Crews change a drone's battery by sliding it in from behind, under the hub; we need the rails that carry it, 400 a year. Take the underside of the hub's floor as z = 0, x from the centre line, mm. The pack weighs 2.9 kg and is 75 wide to each side. Its plastic runners stand out to x 78.5, from z −4.6 to −8.1, and are 197 long. The floor has M3 clearance holes at x 81.6, 75 apart, three on each side. The landing gear's cover begins at x 84.7, right next to the foremost hole. In a 3 g landing each side carries 43 N. A plug and a rear screw stop the pack lengthways, so the rails only guide and hold it. One piece should serve left and right. Dirt and rain get in.

The room sets the shape: from the pack at 75 to the cover at 84.7 there are under 10 mm for groove, wall and screws. A plastic channel this slim would flex between three screws, so I mill it from 6061-T6 and anodise it, which also gives the runners a hard surface.

The groove reaches from x 75.5 to 79 and is 3.8 high. That leaves the runner 0.3 of play upward and 0.5 sideways, enough to slide with some dirt in it. The lip below is 2.4 thick, ample for 43 N spread over 170 mm.

Behind the groove the wall is only 1.5. It swells to x 84.2 at the three screws, where an M3 thread runs down the full 10.5 height. So the metal is where the screws need it, and the foremost boss still clears the cover by 0.5.

Both ends are alike, so the same rail turned round fits the other side.

CAD program (OpenSCAD, mm):

```openscad
// Battery rail. A channel that holds the pack's runner from above and below, with a boss at each screw.

$fn = 96;

PLATE_T = 1.52;
FLOOR_Z = 443;
BELLY_Z = FLOOR_Z - PLATE_T;
PACK_TOP = 438.5;
PACK_WALL = 1.6;
RAIL_X = [75.5, 84.2];
RAIL_L = 170;
RAIL_H = 10.5;
RAIL_GROOVE = 3.5;
RAIL_WEB = 1.5;
RAIL_SCREW_X = 81.6;
RAIL_SCREWS = [-75, 0, 75];
RUNNER_LOW = 5.1;
RUNNER_PLAY = 0.3;
eps = 0.01;

inner = RAIL_X[0];
outer = RAIL_X[1];
web = inner + RAIL_GROOVE + RAIL_WEB;

function xy(p) = [p[0], p[1]];
function unit(v) = v / norm(v);

// The points of an arc of radius r that rounds corner p between its neighbours a and b.
function arc(a, p, b, r) =
    let (
        u = unit(a - p),
        v = unit(b - p),
        half = acos(u * v) / 2,
        centre = p + unit(u + v) * r / sin(half),
        start = p + u * r / tan(half) - centre,
        from = atan2(start[1], start[0]),
        turn = sign(cross(-u, v)) * (180 - 2 * half),
        steps = ceil($fn * abs(turn) / 360)
    )
    [for (i = [0 : steps]) centre + r * [cos(from + turn * i / steps), sin(from + turn * i / steps)]];

// A polygon; a third number rounds that corner.
module figure(points) {
    n = len(points);
    polygon([
        for (i = [0 : n - 1])
            let (p = points[i])
            each len(p) > 2
                ? arc(xy(points[(i + n - 1) % n]), xy(p), xy(points[(i + 1) % n]), p[2])
                : [p]
    ]);
}

// A box between two values on each axis.
module brick(x, y, z) {
    translate([x[0], y[0], z[0]])
        cube([x[1] - x[0], y[1] - y[0], z[1] - z[0]]);
}

function span(width, middle = 0) = [middle - width / 2, middle + width / 2];

module rail() {
    bosses = [
        for (y = RAIL_SCREWS)
            each [[web, y - 7, 5.7], [outer, y - 2.5, 2], [outer, y + 2.5, 2], [web, y + 7, 5.7]]
    ];
    difference() {
        translate([0, 0, -RAIL_H])
            linear_extrude(height = RAIL_H)
                figure([
                    [inner, -RAIL_L / 2],
                    [web, -RAIL_L / 2],
                    each bosses,
                    [web, RAIL_L / 2],
                    [inner, RAIL_L / 2]
                ]);
        brick(
            [inner - eps, inner + RAIL_GROOVE],
            span(RAIL_L + 2 * eps),
            [PACK_TOP - RUNNER_LOW - BELLY_Z, PACK_TOP - PACK_WALL + RUNNER_PLAY - BELLY_Z]
        );
        for (y = RAIL_SCREWS)
            translate([RAIL_SCREW_X, y, -RAIL_H - eps])
                cylinder(d = 3, h = RAIL_H + 2 * eps);
    }
}

rail();
```
